Where a coupler's probe meets the keg valve, a soft ring must part beer from gas and pass on the push that opens the valve.

- Seat on the probe: a 12 mm neck, 4.5 mm long, between a 22 mm shoulder above and a 13.6 mm ridge below. All are on one axis.
- Keg: a valve ring with an 18 mm mouth, on the same axis but perhaps slightly off centre.
- Push: 300 N, from the shoulder through the seal to the valve ring.
- Beer inside, carbon dioxide outside, at 3 bar.
- Ten keg changes a day.
- Mild alkaline line cleaner.
- Goes on over the ridge by hand and stays there when the probe lifts.
- Annual need: 20,000.

The ring has to find the valve's mouth and then carry 300 N, so I give it a tapered front and a flat, supported back.

From its middle the outside slopes in from 22 mm to 17 mm at the front. The slope meets the 18 mm mouth and centres itself there. The back is 22 mm across, as wide as the probe's shoulder, so the rubber is backed almost to its edge.

The hole is 11 mm on a 12 mm neck. This stretch seals the inside and holds the ring behind the ridge, and EPDM is elastic enough to pass 13.6 mm by hand. It also suits beer and alkaline cleaner.

The ring is 4.5 mm thick and fills the neck. It is compression moulded and parted at the edge of the flat back, so no flash lies on the sealing slope. Wear against the valve ring is to be tested.

CAD program (CadQuery, mm):

```python
"""Probe seal."""

import cadquery as cq

NOSE_D = 12
SEAL_H = 4.5
SEAL_D = 22

grip = NOSE_D / 2 - 0.5  # stretched into the groove
seal = (
    cq.Workplane("XZ")
    .polyline(
        [
            (grip, 0),
            (SEAL_D / 2 - 2.5, 0),
            (SEAL_D / 2, SEAL_H / 2),
            (SEAL_D / 2, SEAL_H),
            (grip, SEAL_H),
        ]
    )
    .close()
    .revolve(360, (0, 0, 0), (0, 1, 0))
    .faces("%CONE")
    .edges("%CIRCLE")
    .fillet(1)
)

result = seal
```
